Beside each hip of a patient in a walking trainer sits a joint drive, with its hard plastic end cap turned toward the body. This part keeps the cap from bruising the hip.

- The cap's end is flat and round, 93 mm in diameter, with a 4 mm edge radius.
- Three sunk screws on an 82 mm circle hold the cap. Service must be able to reach them.
- With the widest patient there are about 25 mm between cap and hip.
- The hip rubs and leans on it during training; there is no steady load.
- It is wiped after each patient and replaced when worn.
- Yearly need: 200.

I use a plain piece of 8 mm closed-cell foam, cut on a steel-rule die and stuck on with its own adhesive. Open-cell foam would soak up sweat and disinfectant, and could not be wiped clean for the next patient. It takes up about a third of the 25 mm beside the widest patient, so the hip still has room to move.

The pad is a 100 mm square with 40 mm corner radii. It is larger than the 93 mm cap in every direction, by 3.5 mm at the flats and more at the corners, so the hip meets foam before it meets the cap's rim.

It has no holes. The three screws lie under it, where they cannot mark the skin or collect dirt. For service the pad is peeled off, and a worn one is replaced in the same way.

The model, in CadQuery:

```python
"""Hip pad."""

import cadquery as cq

HIP_PAD_W, HIP_PAD_T = 100, 8

result = (
    cq.Workplane("XY")
    .rect(HIP_PAD_W, HIP_PAD_W)
    .extrude(HIP_PAD_T)
    .edges("|Z")
    .fillet(40)
)
```
